Please design the front skirt of a small wheeled robot. It closes the space under the deck, ahead of the gearbox, and takes the knock from low things that pass between the wheels.

Measure from the deck's front face, from mid-width, and down from the underside of the deck's floor. Two 2.2 x 9.5 mm tapping screws come down through the 2 mm floor, 4.7 mm behind the front face and 21.3 mm to each side. The deck's rim hangs 5 mm down along its front face, and two lugs of it, between 13 and 25.5 mm from mid-width, go down to 7.8 mm. Rim and lugs reach 1.7 mm back, and 2.1 mm in the rounded corner under the floor. The gearbox starts 7.5 mm behind the front face. The floor is 42 mm down, and at least 8 mm must stay clear for cables and mats.

Add-ons need two 3.1 mm holes 10 mm apart. Indoor use; 20,000 a year.

Bumps are light at this size, so a hollow ABS moulding with 1.6 mm walls is enough. It is 48 mm wide and 7.2 mm deep, which leaves 0.3 mm to the gearbox.

The top edge lies 8 mm below the deck's floor, just under the lugs, and the bottom edge at 31 mm, so 11 mm stays clear of the ground. The face falls back by 1.5 mm toward the chin.

Two blocks, 4.8 mm square, rise behind the lugs to the deck and take the screws. Their 1.7 mm pilots are 8.2 mm deep for the 7.5 mm of screw that enters, and the walls round them are about 1.5 mm.

The hollow opens to the rear, so the core draws straight out; only the two pilots need a slide. The 3.1 mm holes, two upright slots and a panel sunk by 0.4 mm all lie in the face and draw with the mould.

The part in build123d (millimetres):

```python
"""Skirt: x across from mid-width, y up from its top edge, which lies 8 mm below the underside of the deck's floor, z forward from the deck's front face."""

import math
from build123d import *

DRAFT = 1
WALL = 1.6
LEAD_IN = 0.3
HOBBY_HOLE = 3.1  # hobby standard: 3.1 mm holes on a 5 mm grid
SMALL_PILOT = 1.7
MIDDLE = 20  # of the deck's length, in the robot's coordinates
DECK_Z = 45
DECK_L = 81
DECK_FRONT = MIDDLE - DECK_L / 2
DECK_UNDER = -3
SKIRT_SCREW_X, SKIRT_SCREW_Y = -15.8, 21.3
SKIRT_Z, SKIRT_W, SKIRT_H, SKIRT_DEPTH, SKIRT_SEAM = 34, 48, 23, 7.2, -3.1
SKIRT_KNEE, SKIRT_CHIN = (-17.5, 8), (1.5, 2)  # where its face falls back, how far, and the radii at both ends
SKIRT_SLOT_X, SKIRT_SLOT_Y, SKIRT_SLOT = 18.4, -9.6, (12.4, 2.8)
SKIRT_HOLE_X, SKIRT_HOLE_Y = 5, -4.7
SKIRT_PANEL, PANEL_DEPTH = ((16.5, -24), (9.3, -10.2, 2)), 0.4
SKIRT_STEP_Y, LOBE_DEPTH, LOBE_R, SKIRT_BLOCK = -15, 5.3, 2.2, 4.8


def level(z):
    return Plane.XY.offset(z)


def outline(*corners):
    """A flat face through corners (x, y) or (x, y, radius)."""
    clockwise = sum(a[0] * b[1] - a[1] * b[0] for a, b in zip(corners, corners[1:] + corners[:1])) < 0
    face = Face(Wire.make_polygon([c[:2] for c in (corners[::-1] if clockwise else corners)]))
    for x, y, *radius in corners:
        if radius:
            face = face.fillet_2d(radius[0], [face.vertices().sort_by_distance((x, y, 0))[0]])
    return face


def both_sides(*corners):
    return [*corners, *[(-x, *rest) for x, *rest in reversed(corners)]]


def drafted(plan, up=0, down=0, draft=DRAFT, mode=Mode.ADD):
    """Extrudes a sketch to one or both sides of its plane, narrowing away from it."""
    solids = []
    for face in plan.sketch.faces():
        for height in filter(None, (up, -down)):
            prism = Solid.extrude(face, (0, 0, height))
            sides = prism.faces().sort_by(Axis.Z)[1:-1]
            solids.append(prism.draft(sides, Plane(face.center(), z_dir=(0, 0, height)), draft))
    add(solids, mode=mode)


def turned(profile, starts, way):
    return [Plane(start, z_dir=way) * Solid.revolve(Plane.XZ * outline(*profile), 360, Axis.Z) for start in starts]


def bore_profile(d, depth, draft=0):
    return [(0, 0), (d / 2 + LEAD_IN, 0), (d / 2, LEAD_IN), (d / 2 - (depth - LEAD_IN) * math.tan(math.radians(draft)), depth), (0, depth)]


def bores(mouths, way, d, depth, draft=0):
    """Holes with a lead-in at the mouth."""
    add(turned(bore_profile(d, depth, draft), mouths, way), mode=Mode.SUBTRACT)


def skirt_body(inset, widest=SKIRT_SEAM):
    """The skirt's outside, or what lies inset from it; its walls are drafted from z = widest."""
    (knee_y, knee_r), (chin, chin_r) = SKIRT_KNEE, SKIRT_CHIN
    with BuildPart() as body:
        with BuildSketch(level(widest)) as plan:
            add(outline(*both_sides((SKIRT_W / 2 - inset, -SKIRT_H - 1), (SKIRT_W / 2 - inset, -inset))))
        drafted(plan, 1 - widest, SKIRT_DEPTH + widest)
        with BuildSketch(Plane.YZ) as side:
            add(outline((SKIRT_H, 0), (knee_y, 0, knee_r), (-SKIRT_H, -chin, chin_r), (-SKIRT_H, -2 * SKIRT_DEPTH), (SKIRT_H, -2 * SKIRT_DEPTH)))
            if inset:
                offset(amount=-inset)
        extrude(side.sketch, SKIRT_W, both=True, mode=Mode.INTERSECT)
        with BuildSketch(Plane.XZ) as across:
            add(outline(*both_sides((SKIRT_W / 2 - inset + 0.6, -2 * SKIRT_DEPTH), (SKIRT_W / 2 - inset - 0.12, 0.05 - inset, 2 - inset))))
        extrude(across.sketch, SKIRT_W, both=True, mode=Mode.INTERSECT)
    return body.part


SKIRT_BLOCK_TOP = DECK_Z + DECK_UNDER - SKIRT_Z
SKIRT_PILOTS = [(x, SKIRT_BLOCK_TOP, DECK_FRONT - SKIRT_SCREW_X) for x in (-SKIRT_SCREW_Y, SKIRT_SCREW_Y)]

with BuildPart() as skirt:
    add(skirt_body(0))
    add(skirt_body(WALL, -SKIRT_DEPTH), mode=Mode.SUBTRACT)
    with BuildSketch(Plane.YZ) as lobes:  # below the step each side wall ends in a round lobe
        add(outline((1, 1), (-SKIRT_H, 1), (-SKIRT_H, -LOBE_DEPTH, LOBE_R), (SKIRT_STEP_Y - 0.8, -LOBE_DEPTH, LOBE_R), (SKIRT_STEP_Y + 0.8, -SKIRT_DEPTH, LOBE_R), (1, -SKIRT_DEPTH)))
    extrude(lobes.sketch, SKIRT_W, both=True, mode=Mode.INTERSECT)
    with BuildSketch(level(SKIRT_SEAM)) as blocks:  # they take the screws from the deck
        with Locations(*[(x, SKIRT_BLOCK_TOP / 2 - 0.5) for x, _, _ in SKIRT_PILOTS]):
            Rectangle(SKIRT_BLOCK, SKIRT_BLOCK_TOP + 1)
    drafted(blocks, SKIRT_BLOCK - SKIRT_DEPTH - SKIRT_SEAM, SKIRT_DEPTH + SKIRT_SEAM)
    bores(SKIRT_PILOTS, (0, -1, 0), SMALL_PILOT, SKIRT_BLOCK_TOP + 0.2)
    with BuildSketch() as panel:
        add(outline(*both_sides(*SKIRT_PANEL)))
    add(extrude(panel.sketch, SKIRT_SEAM + LEAD_IN, mode=Mode.PRIVATE) - skirt_body(PANEL_DEPTH), mode=Mode.SUBTRACT)
    with BuildSketch() as vents:
        with Locations((-SKIRT_SLOT_X, SKIRT_SLOT_Y), (SKIRT_SLOT_X, SKIRT_SLOT_Y)):
            SlotOverall(*SKIRT_SLOT, rotation=90)
        with Locations((-SKIRT_HOLE_X, SKIRT_HOLE_Y), (SKIRT_HOLE_X, SKIRT_HOLE_Y)):
            Circle(HOBBY_HOLE / 2)
    extrude(vents.sketch, -2 * WALL, mode=Mode.SUBTRACT)

result = skirt.part
```
